- Holds a touchscreen in the glazed front door of a cabinet, across the window between two panes.
- Datum: centre of the screen, rear face of the door's skin.
- The window is 418 mm wide. The panes' rubber edges end 95.5 mm above and below, and are 10 mm thick.
- The upper pane, 1.5 kg, stands on this piece.
- A pane retainer 2 mm thick lies 10 mm behind the datum, with an opening 418 mm wide.
- Screen: 244 × 184 mm bezel in front; body 198 × 138 mm passing through; M5 threads 112 mm either side, 60 mm up and down.
- Fingers press the screen; the door is swung daily.
- 300 a year.

This is a bridge across the window that also ends both panes. A channel folded from 1.5 mm DC01 does it, 191 mm high, with flanges 14 mm deep. The flanges reach past the 10 mm of the panes' rubber and back its rear 7 mm flat, behind the bend's 3 mm outside radius; the upper pane stands on one of them. They also stiffen the 25.5 mm strips left above and below the screen's cut-out.

The face is 448 mm wide, so it laps the door's skin by 15 mm at each side, where it is spot-welded from behind. Beyond a depth of 8 mm the flanges stop at 414 mm, because they reach through the retainer's 418 mm opening. Up to that depth they run the full 448 mm, and end 2 mm short of the retainer. Notches right through the face would leave a slot 2 mm wide and 5 mm high through the door at each of the band's four corners, inside the window's edge. The wings are flat for the weld over the 185 mm between the bends.

The cut-out is 200 × 140 mm, 1 mm clear of the screen's body along each side, with four 5.5 mm holes for its screws. Its corners have a 1 mm radius, which keeps the full 1 mm at the body's square corners. A 3 mm radius would leave only 0.17 mm there, which coating and tolerances can use up. It is laser-cut, folded and powder-coated with the door.

The part in FreeCAD (millimetres):

```python
"""Screen band. Its wings are spot-welded behind the door."""

import FreeCAD as App
import Part
from FreeCAD import Vector

SKIN = 1.5
M5_CLEAR = 5.5
WINDOW_W = 418
BAND_Z = (1503, 1694)
GLASS_LAP = 15
FLANGE_END = 8  # depth of the flanges' ends, which stay in front of the retainer
SCREEN_CUT = (200, 140)
SCREEN_SCREWS = [(x, z) for x in (-112, 112) for z in (-60, 60)]


def block(length, depth, height, x, y, z):
    """Box centred on x and z, running toward the rear from y."""
    return Part.makeBox(
        length, depth, height, Vector(x - length / 2, y, z - height / 2)
    )


def channel(w, h, t, length):
    """Channel along x with its web on y = 0, inside bend radius t."""
    outer = block(length, h, w, 0, 0, 0)
    bends = [
        e for e in outer.Edges
        if abs(e.CenterOfMass.x) < 1e-6 and abs(e.CenterOfMass.y) < 1e-6
    ]
    outer = outer.makeFillet(2 * t, bends)

    inner = block(length, h, w - 2 * t, 0, t, 0)
    bends = [
        e for e in inner.Edges
        if abs(e.CenterOfMass.x) < 1e-6 and abs(e.CenterOfMass.y - t) < 1e-6
    ]
    inner = inner.makeFillet(t, bends)
    return outer.cut(inner)


wide, high = WINDOW_W + 2 * GLASS_LAP, BAND_Z[1] - BAND_Z[0]
notches = [
    block(2 * GLASS_LAP + 4, 15, 10, x, FLANGE_END, z)
    for x in (-wide / 2, wide / 2)
    for z in (-high / 2, high / 2)
]

window = block(SCREEN_CUT[0], 4 * SKIN, SCREEN_CUT[1], 0, -2 * SKIN, 0)
corners = [e for e in window.Edges if abs(e.CenterOfMass.y) < 1e-6]
window = window.makeFillet(1, corners)  # clears the square corners of the screen's body

screws = [
    Part.makeCylinder(
        M5_CLEAR / 2, 4 * SKIN, Vector(x, -2 * SKIN, z), Vector(0, 1, 0)
    )
    for x, z in SCREEN_SCREWS
]

result = channel(high, 14, SKIN, wide)
for tool in notches + [window] + screws:
    result = result.cut(tool)

Part.show(result)
```
